The base of a charging station of up to 2 kg stays wired on an outdoor wall while its electronics module is lifted 8 mm and exchanged. In mm across, up and out from centre line, product foot and wall, it meets wall screws of 4.8 (±62.5, 47/207); the module's back (28 out) with ten lugs 3 thick, 6 wide and 8 long (±74.2, lower ends at 66 to 198 by 33) and padlock hole (63, 228.5); a tag 25 across (-38, 69, 22); screws of terminal cap (±30, 137.5/189, 23) and cable clamps (±17, 87/230, 15, and ±51, 230, 15 for the outer cables); rubber grommets or plugs in four openings of 25 (0/±34, 240.6, 15.7 and 0, 68, 13.1); and the cover's four eyes (±15/±45, 252.6, 65.3), foot screw (0, 6.9, 30) and snap openings (±9.3, 10.8, 43.7). Lugs pull outward with up to 53 N each, downward with 212 together, cables of 8 to 22 mm enter from above and to 16 from below, 15 W leaves by air at -30 to +40 °C, rain stays out; 100,000 a year.

Ten lugs to hold, cables and air to let in and rain to keep out make a complicated shape, so at 100,000 a year I mould it, in UV-stabilised PC-ABS V0 with 2.5 mm walls.

Each catch is 4 mm wide and 3.3 mm thick and overhangs its rib by about 7 mm. With 53 N at the tip that gives 53 · 7 / (4 · 3.3² / 6) = 51 MPa. The material yields at about 55 MPa at room temperature and at less on a hot day, so a pull test on a warm part must confirm it. The rib also closes the catch's lower end and stops the module.

Windows in the floor form the catches' undersides from the wall side, which saves ten side actions. They and the vents lie outside a wall round the wiring room, which the module's back shuts except under the roof.

Cables over 20 mm from above take a steel strap in the clamp's place. On a cable of 22 the clamp's 3 mm arch would stand 29.5 mm out, 1.5 mm too far for the module's back to pass when it is lifted. So I ask the clamp's designer for a stainless strap, packed with each charger: 1 mm thick and 10 mm wide, with rounded edges, an arch of 11 mm inside radius that rises 6 mm above its feet, and holes of 3.2 mm at 34 mm pitch. On the saddle, which starts 4.5 mm out, and with the cable squeezed by 1.5 mm, it stands 4.5 + 11 / cos 20° + 11 - 1.5 + 1 = 26.7 mm out, 1.3 mm clear of the module's back. It takes the clamp's 16 mm screws, which still reach 10 mm into their bosses. The model still lacks this strap, and until it is made, cables over 20 mm from above are not yet solved.

Air enters through ten slots at the foot, which taper to 1.63 by 15.63 mm (10 · 1.63 · 15.63 = 255 mm²), and leaves through 24 in the side pockets (768 mm²). An upright lip on the roof holds back rain, and four hooks beside it carry the cover.

CAD program (build123d, mm):

```python
"""Backplate."""

from functools import cache
from math import cos, radians, tan
from build123d import *

WALL = 2.5
SEAM = 0.3
RIB_DRAFT = 0.6
RIB = 1.8
FILLET = 1.2
FINE_FILLET = 0.5
SHUT_OFF = 3
BOSS = 6
PILOT = 2.4
HEIGHT, TOP_DEPTH, FACET_LEAN, NOSE_R = 256, 73, 8.5, 12
RIDGE, SWEEP = 113.5, 33.5
VEE_TIP, VEE = -9, 33.5
CHEEK = [(0, 11, 39), (125, -1, 19)]  # X, lean of the lower wall, radius of its blend into the flank
KEEL_Y, KEEL_LEAN, KEEL_R = 1.7, 8, 62
STEP_X, STEP_Z = 52, 5.5
LIP_Y = 251.6
LIP_Z = 68.7
GUTTER_W = 120
GUTTER_Y = 248
HOOK_XS, HOOK_Z, HOOK_W, HOOK_T, HOOK_RISE = range(-45, 46, 30), 65.3, 8, 3, 2.3
LOCK_SCREW_Y, LOCK_SCREW_Z, SNAP_Z, SNAP_W, BARB = 6.9, 30, 42, 5, 0.7
SNAPS = [Pos(0, KEEL_Y + SNAP_Z * tan(radians(KEEL_LEAN)) + KEEL_R, SNAP_Z) * Rot(0, 0, angle) * Pos(0, WALL - KEEL_R) for angle in (-9, 9)]
LOCK_SCREW = Pos(0, LOCK_SCREW_Y, LOCK_SCREW_Z) * Rot(90, 0, 0)
FACET = Plane(Pos(0, HEIGHT, TOP_DEPTH) * Rot(-FACET_LEAN, 0, 0))
BACK_HALF, SIDE_LEAN, TOP_LEAN, CORNER_R = 78.5, 20, 15, 16
POCKETS, POCKET_PITCH, POCKET_TOP, POCKET_X, POCKET_Z, FIN, FIN_SLANT, POCKET_R = 7, 23.5, 223.5, 82.3, 37.5, 1.6, 33.5, (1.5, 14)
WALL_HOLES, WALL_HOLES_Y, WALL_HOLE_D = (125, 160), 127, 5.5
CHANNEL_HALF, CHANNEL_Y, ENTRY_D, ENTRY_PITCH, ENTRY_Z = 19, 68, 25, 34, 15.7  # the top entries take cables of 8 to 22, whose cores pass beside the terminal block
CLAMP_YS = (87, 230)
CLAMP_Z = 15
CLAMP_W = 10
SADDLE_Z = 4.5
SADDLE_VEE = 20
CATCH_YS = range(66, 199, 33)
CATCH_X = 74.2
CATCH_W = 4
CATCH_L = 7
CATCH_TOP = 34.5
LUG_T = 3
LUG_PLAY = 0.2
PADLOCK, PADLOCK_D, EYE_W, EYE_R, TAG, TAG_D, TAG_Z = (63, 228.5), 5, 9, 2, (-38, 69), 25, 22  # the eye takes a padlock 20 wide
ROOM = [(18, 56), (21, 82), (68.5, 92), (68.5, 213), (57, 218), (57, 260)]  # wall of the wiring room
VENT_TOP, VENT_XS, VENT_W, VENT_L, OUTLET_XS = 46, range(24, 45, 5), 2, 16, (84.4, 88)
TOP = Plane(Pos(0, HEIGHT, TOP_DEPTH) * Rot(-90 - TOP_LEAN, 0, 0))
TOP_ENTRIES = [TOP.location * Pos(k * ENTRY_PITCH, (TOP_DEPTH - ENTRY_Z) / cos(radians(TOP_LEAN))) for k in (-1, 0, 1)]
LOW_ENTRY = Pos(0, CHANNEL_Y, 13.1) * Rot(123, 0, 0)  # passes cables to 16 straight; thicker ones come from above
CAP_Z = 23
CAP_SCREWS = [(x, y) for x in (-30, 30) for y in (137.5, 189)]
MODULE_Z = 28
SOCKET = Plane(Pos(0, 32, 84.5) * Rot(45, 0, 0))
CUT = Mode.SUBTRACT
ON_BASE = (Align.CENTER, Align.CENTER, Align.MIN)


def slope(angle):
    return tan(radians(angle))


def both_sides(half):
    return [*half, *((-x, *rest) for x, *rest in reversed(half))]


def post(d, z0, z1, mode=Mode.ADD, draft=RIB_DRAFT):
    """A round boss or cored hole, d across at z0, that narrows toward z1."""
    h = abs(z1 - z0)
    add(Solid.make_cone(d / 2, d / 2 - h * slope(draft), h, Plane((0, 0, z0), x_dir=(1, 0, 0), z_dir=(0, 0, z1 - z0))), mode=mode)


def rib(w, h, z0, z1, mode=Mode.ADD, draft=RIB_DRAFT):
    """A rib or cored slot, w by h at z0, that narrows toward z1."""
    foot = Face.make_rect(w, h, Plane((0, 0, z0), x_dir=(1, 0, 0), z_dir=(0, 0, z1 - z0)))
    add(Solid.extrude_taper(foot, (0, 0, z1 - z0), draft), mode=mode)


def inside_corners(edges):
    return edges.filter_by(Edge.is_interior)


@cache
def shield(inset):
    """All that lies behind the cover's face: facet, nose, flanks, cheeks and keel."""
    with BuildPart() as body:
        for x, lean, blend in CHEEK:
            front = RIDGE - x * slope(SWEEP) - inset / cos(radians(SWEEP))
            low = VEE_TIP + x * slope(VEE) + inset / cos(radians(VEE))
            with BuildSketch(Plane.YZ.offset(x)) as cheek:
                Polygon((low - 10 * slope(lean), -10), (300, -10), (300, front), (low + front * slope(lean), front), align=None)
                fillet(cheek.vertices().group_by(Axis.Y)[-1].sort_by(Axis.X)[0], blend - 1.2 * inset)
        loft(ruled=True)
        mirror(about=Plane.YZ)
        with BuildPart(mode=Mode.INTERSECT) as profile:
            Box(300, 700, 300)
            split(bisect_by=FACET.offset(-inset), keep=Keep.BOTTOM)
            split(bisect_by=SOCKET.offset(-inset), keep=Keep.BOTTOM)
            fillet(profile.edges().filter_by(Axis.X).sort_by(Axis.Z)[-1], NOSE_R - inset)
        with BuildSketch(Pos(0, KEEL_Y) * Rot(-KEEL_LEAN, 0, 0)):
            Rectangle(56, 40)
            with Locations((0, KEEL_R)):
                Circle(KEEL_R - inset, mode=CUT)
        extrude(amount=90, both=True, mode=CUT)
    return body.part


@cache
def tub(inset):
    """All that lies within the backplate's floor, flaring sides and top."""
    with BuildPart() as body:
        with BuildSketch(Plane.XZ.offset(30)):
            Polygon(*both_sides([(BACK_HALF - inset / cos(radians(SIDE_LEAN)) + z * slope(SIDE_LEAN), z) for z in (inset, 130)]), align=None)
        extrude(amount=-330)
        split(bisect_by=TOP.offset(-inset), keep=Keep.BOTTOM)
        fillet(body.faces().sort_by(Axis.Y)[-1].edges().filter_by(Axis.X, reverse=True), CORNER_R - inset)
    return body.part


def rounded(corners, grow=0):
    with BuildSketch() as outline:
        Polygon(*[c[:2] for c in corners], align=None)
        for x, y, r in corners:
            fillet(outline.vertices().sort_by_distance((x, y))[0], r)
        if grow:
            offset(amount=grow)
    return outline.sketch


def pocket(low, high, grow, low_r):
    """One slanting pocket of the right side, or the wall that lies round several."""
    rise, reach = slope(FIN_SLANT), 20
    with BuildPart() as body:
        with BuildSketch(Plane.XY.offset(1)):
            Polygon((POCKET_X, low), (POCKET_X + reach, low + reach * rise), (POCKET_X + reach, high + reach * rise), (POCKET_X, high), align=None)
            if grow:
                offset(amount=grow, kind=Kind.INTERSECTION)
        extrude(amount=POCKET_Z + grow - 1, taper=RIB_DRAFT)
        for end, r in ((0, low_r), (-1, POCKET_R[0])):
            fillet(body.faces().sort_by(Axis.Z)[-1].edges().filter_by(Axis.Y, reverse=True).sort_by(Axis.Y)[end], r + grow)
        if not grow:
            fillet(body.faces().sort_by(Axis.X)[0].edges().sort_by(Axis.Z)[1:], FINE_FILLET)
    return body.part


def pocket_walls(grow):
    with BuildPart() as body:
        add(pocket(POCKET_TOP - POCKETS * POCKET_PITCH + FIN, POCKET_TOP, grow, POCKET_R[1]))
        mirror(about=Plane.YZ)
    return body.part


def channel(grow):
    """The cable channel and the air inlet, both open to the wall."""
    with BuildPart() as body:
        half = CHANNEL_HALF - WALL + grow
        with BuildSketch(Plane.XZ.offset(20)) as section:
            Polygon(*both_sides([(half + 0.5, -1), (half - 0.5, MODULE_Z - WALL + grow)]), align=None)
            if not grow:
                fillet(section.vertices().group_by(Axis.Y)[-1], FILLET)
        extrude(amount=-130)
        split(bisect_by=Plane(LOW_ENTRY).offset(-grow))
        rib(2 * (STEP_X - 3 + grow), 2 * (VENT_TOP + grow), -1, STEP_Z + grow, draft=3)
    return body.part


def gutter(grow):
    """The roof runs nearly level up to its lip, and drains toward the wall."""
    with BuildPart() as body:
        with Locations((0, GUTTER_Y + 10)):
            rib(GUTTER_W + 2 * grow, 20 + 2 * grow, 30, 80, draft=2)
    return body.part


def ledge_window(w, h, z, r=0, over=0):
    """The room under a ledge, w by h at z, that is cored from the wall side; the mould's halves shut on its sides."""
    grow = (z + 1) * slope(SHUT_OFF)
    with BuildPart() as body:
        with BuildSketch(Plane.XY.offset(-1)) as foot:
            Rectangle(w + 2 * grow, h + 2 * grow)
            if r:
                fillet(foot.vertices(), r + grow)
        extrude(amount=z + 1 + over, taper=SHUT_OFF)
    return body.part


def catch_windows(over=0):
    """Under the catches and the padlock eye; each ends at the rib that its ledge stands on."""
    with BuildPart() as body:
        with BuildPart(mode=Mode.PRIVATE) as catch:
            add(ledge_window(CATCH_W + 0.2, CATCH_L + 0.5, MODULE_Z + LUG_T + LUG_PLAY, over=over))
            split(bisect_by=Plane(Pos(0, -CATCH_L / 2 - 0.6) * Rot(-90 - RIB_DRAFT, 0, 0)))
        with Locations(*[(side * CATCH_X, y + CATCH_L / 2) for side in (-1, 1) for y in CATCH_YS]):
            add(catch.part)
        with BuildPart(mode=Mode.PRIVATE) as eye:
            add(Pos(-EYE_R, 0) * ledge_window(EYE_W + 2 * EYE_R + 0.4, EYE_W + 0.4, MODULE_Z - WALL, EYE_R))
            split(bisect_by=Plane(Pos(-EYE_W / 2 - 0.5, 0) * Rot(0, 90 + RIB_DRAFT, 0)))
        with Locations(PADLOCK):
            add(eye.part)
    return body.part


def barb_windows():
    return [place * Pos(0, -1.7, -SNAP_Z) * ledge_window(SNAP_W + 0.4, 6, SNAP_Z + 0.8) for place in SNAPS]


with BuildPart() as plate:
    add(tub(0))
    with BuildPart(mode=CUT) as hollow:
        add(tub(WALL))
        fillet(hollow.faces().sort_by(Axis.Z)[0].edges().sort_by(Axis.Y)[1:], FILLET)
        add([pocket_walls(WALL), channel(WALL), gutter(WALL)], mode=CUT)
    with BuildPart():  # the module's back shuts the wiring room; vents and windows lie outside its wall
        room = [(x, y, 2) for x, y in both_sides(ROOM)]
        extrude(Pos(0, 0, MODULE_Z - LUG_PLAY) * rounded(room, 0.65), amount=WALL - MODULE_Z, taper=-RIB_DRAFT)
        extrude(Pos(0, 0, MODULE_Z - LUG_PLAY) * rounded(room, -0.65), amount=WALL - MODULE_Z, taper=RIB_DRAFT, mode=CUT)
        add(tub(1), mode=Mode.INTERSECT)
    right = [pocket(POCKET_TOP - (k + 1) * POCKET_PITCH + FIN, POCKET_TOP - k * POCKET_PITCH, 0, POCKET_R[k == POCKETS - 1]) for k in range(POCKETS)]
    add(right + [one.mirror(Plane.YZ) for one in right], mode=CUT)
    add([channel(0), gutter(0)], mode=CUT)
    with Locations(Pos(0, GUTTER_Y, LIP_Z + 2) * Rot(-90, 0, 0)):  # upright lip against rain, and hooks for the cover
        rib(GUTTER_W, 4.1, 0, LIP_Y - GUTTER_Y)
    with Locations(*[Pos(x, GUTTER_Y, HOOK_Z) * Rot(-90, 0, 0) for x in HOOK_XS]):
        rib(HOOK_W, HOOK_T, 0, LIP_Y + HOOK_RISE - GUTTER_Y, draft=5)
    add(shield(WALL + SEAM), mode=Mode.INTERSECT)

    # Screw boss and snap arms for the cover's foot
    with BuildPart():
        with Locations((0, LOCK_SCREW_Y + 4)):
            rib(BOSS, 16, MODULE_Z - 1, LOCK_SCREW_Z + BOSS / 2, draft=3)
        add(shield(WALL), mode=Mode.INTERSECT)
    with Locations(LOCK_SCREW):
        post(PILOT, 0, -10.5, CUT)
    root = MODULE_Z - WALL - SNAP_Z
    with BuildPart(mode=Mode.PRIVATE) as arm:
        with BuildSketch(Plane.YZ):
            Polygon((1.2, root), (3.4, root), (2.6, 4), (1.2, 4), (-BARB, 1.1), (-BARB, BARB - 0.2), (1, -1.2), align=None)
        extrude(amount=SNAP_W, both=True)
        rib(SNAP_W, 10, root, 5, Mode.INTERSECT)
    add(barb_windows(), mode=CUT)
    with Locations(*SNAPS):
        add(arm.part)

    # Catches for the module's lugs, padlock eye and stand for the tag
    with BuildPart(mode=Mode.PRIVATE) as catch:
        rib(CATCH_W, CATCH_L + 1, MODULE_Z + LUG_T + LUG_PLAY, CATCH_TOP)
        chamfer(catch.edges().sort_by(Axis.Y)[-1], 1)
    with BuildPart():
        with Locations(*[(CATCH_X, y - 1.3) for y in CATCH_YS]):
            with Locations((0.7, 0)):
                rib(12.6, 3, WALL, CATCH_TOP)
            with Locations((-CATCH_W / 2 - 3, 0)):
                rib(6, 4, CATCH_TOP, MODULE_Z, CUT)
            with Locations((0, (CATCH_L + 1) / 2)):
                add(catch.part)
        add(tub(1), mode=Mode.INTERSECT)
        mirror(about=Plane.YZ)
    rib_roots = plate.edges().filter_by(Axis.Z, tolerance=2).filter_by(lambda edge: abs(abs(edge.center().X) - POCKET_X + WALL) < 0.5)
    lip_and_pocket_roofs = plate.edges().filter_by(lambda edge: edge.length > 100 and edge.center().Z > POCKET_Z)
    fillet(inside_corners(rib_roots + lip_and_pocket_roofs), FILLET)
    with BuildPart(mode=Mode.PRIVATE) as eye:
        rib(EYE_W + 1.6, EYE_W, MODULE_Z - WALL, MODULE_Z)
        fillet(eye.edges().group_by(Axis.Z)[1].group_by(Axis.X)[-1], EYE_R)
    with Locations(PADLOCK):
        with Locations((-0.8, 0)):
            add(eye.part)
        with Locations((-5.2, 0)):
            rib(RIB, EYE_W + 3.5, WALL, MODULE_Z - WALL)
        Cylinder(PADLOCK_D / 2, 60, mode=CUT)
    add(catch_windows(), mode=CUT)
    with Locations(TAG):
        post(TAG_D - 3, WALL, TAG_Z)
        post(TAG_D - 6.2, TAG_Z, WALL, CUT)

    # Screw bosses, toothed cable saddles, wall holes and cable entries
    clamp_screws = [(side * ENTRY_PITCH / 2, y) for side in (-1, 1) for y in CLAMP_YS] + [(side * 1.5 * ENTRY_PITCH, CLAMP_YS[1]) for side in (-1, 1)]
    for places, top in ((CAP_SCREWS, CAP_Z), (clamp_screws, CLAMP_Z)):
        with Locations(*places):
            post(BOSS + 0.3, WALL, top)
            post(PILOT, top, WALL / 2, CUT)
    with BuildPart(mode=Mode.PRIVATE) as saddle:
        with BuildSketch(Plane.XZ):
            Polygon((0, SADDLE_Z), *both_sides([(12, SADDLE_Z + 12 * slope(SADDLE_VEE)), (12, 0)]), align=None)
        extrude(amount=CLAMP_W / 2, both=True)
        with BuildPart(mode=Mode.INTERSECT), GridLocations(0, CLAMP_W / 2, 1, 2):
            rib(22, 1.6, WALL, 10, draft=3)
    with Locations(*[(0, y) for y in CLAMP_YS], *[(side * ENTRY_PITCH, CLAMP_YS[1]) for side in (-1, 1)]):
        add(saddle.part)
    with Locations((0, WALL_HOLES_Y)), GridLocations(*WALL_HOLES, 2, 2):
        post(12, WALL, WALL + 1)
        Cylinder(WALL_HOLE_D / 2, 10, mode=CUT)
    with Locations(LOW_ENTRY, *TOP_ENTRIES):
        post(ENTRY_D + 2, 0.5, -WALL - 0.5, CUT, draft=TOP_LEAN + 2)

    # Air enters at the foot, rises round the module and leaves toward the wall through the pockets' ends
    with Locations(*both_sides([(x, x * slope(VEE) + 7) for x in VENT_XS])):
        rib(VENT_W, VENT_L, STEP_Z - 1, STEP_Z + WALL + 1, CUT, draft=3)
    middles = [POCKET_TOP - (k + 0.5) * POCKET_PITCH + FIN / 2 for k in range(POCKETS - 1)]
    with Locations(*both_sides([(x, y + (x - POCKET_X) * slope(FIN_SLANT), POCKET_Z - 0.5) for x in OUTLET_XS for y in middles])):
        Box(VENT_W, VENT_L, WALL + 1, align=ON_BASE, mode=CUT)

result = plate.part
```
